This part anchors the hinge of a padlock hasp to a door frame. It lies hidden under the closed strap. Distances run from the hinge pin's axis, which is 3.6 mm above the frame.

- Turns on a stainless pin, 4.04 mm across.
- Sits between two strap knuckles, 7.2 mm across and 19 mm apart.
- The strap is 39 mm wide, with its underside 5.7 mm above the frame. Each edge has a notch 2.8 mm deep, from 11 to 23 mm off the axis. No fixing hole may show.
- Fixed by the buyer's 4 mm wood screws or M4 bolts, with pan heads up to 8 mm across and 3.5 mm high.
- Must end within 25.5 mm of the axis, at the frame's edge.
- Bears 500 N from the pin, parallel to the frame and square to the axis, without lasting bend.
- Outdoors, in rain.
- 200,000 a year.

One stamping can be both plate and bearing, so I curl the knuckle from the plate itself. At 200,000 a year a progressive die pays. Stainless 304 strip, 1.5 mm thick, stands the rain and leaves 4.2 mm under the strap for the 3.5 mm heads.

The knuckle is 18.5 mm long, which gives 0.5 mm of end play in the 19 mm gap. It curls through 300 degrees to a 4.2 mm bore. A black electrocoat of 20 microns keeps it from galling on the pin and leaves 0.12 mm of play. At 500 N the tongue sees 500 × 2.85 / 6.94 + 18 = 223 MPa, just under the yield of about 230.

Beside the tongue the plate starts 5.2 mm from the axis, 1.6 mm clear of the strap's knuckles. Three 5 mm holes form a triangle. The outer pair, 27 mm apart, ends 0.7 mm inside the strap's notches. The plate stops at 25 mm.

The model, in OpenSCAD:

```openscad
// Leaf. Origin: the middle of the pin.

$fn = 96;

T = 1.5;
WIDTH = 39;
EDGE_R = 0.8; // least corner of a punch
BORE_R = 2.1;
KNUCKLE_R = BORE_R + T; // also the pin's height above the mounting face
CURL = 300; // degrees
RELIEF = 5.2; // pin to the edges that face the knuckles
LEAF_L = 25;
LEAF_CORNER = 2;
LEAF_KNUCKLE = 18.5; // 0.5 mm of end play between the strap's knuckles
SCREW_D = 5; // clears 4 mm wood screws and M4 bolts
LEAF_HOLES = [[11, -13.5], [11, 13.5], [19, 0]];
eps = 0.01;

// Outline seen from above, with the screw holes
module plan() {
    difference() {
        // Rounds the inner corners beside the knuckle
        offset(r = -EDGE_R) offset(delta = EDGE_R) {
            hull() for (side = [-1, 1]) {
                translate([RELIEF + EDGE_R, side * (WIDTH / 2 - EDGE_R)])
                    circle(r = EDGE_R);
                translate([LEAF_L - LEAF_CORNER, side * (WIDTH / 2 - LEAF_CORNER)])
                    circle(r = LEAF_CORNER);
            }
            translate([-KNUCKLE_R - eps, -LEAF_KNUCKLE / 2])
                square([KNUCKLE_R + RELIEF + 2 * eps, LEAF_KNUCKLE]);
        }
        for (p = LEAF_HOLES)
            translate(p) circle(d = SCREW_D);
    }
}

function arc(r, from, to, steps) =
    [for (i = [0 : steps])
        let (a = from + (to - from) * i / steps)
        r * [cos(a), sin(a)]];

// Knuckle, curled away from the mounting face
module section() {
    steps = ceil($fn * CURL / 360);
    polygon(concat(
        arc(KNUCKLE_R, 270 - CURL, 270, steps),
        [[LEAF_L + eps, -KNUCKLE_R], [LEAF_L + eps, -BORE_R]],
        arc(BORE_R, 270, 270 - CURL, steps)
    ));
}

intersection() {
    rotate([90, 0, 0])
        linear_extrude(height = WIDTH + 2 * eps, center = true) section();
    linear_extrude(height = 2 * (KNUCKLE_R + eps), center = true) plan();
}
```
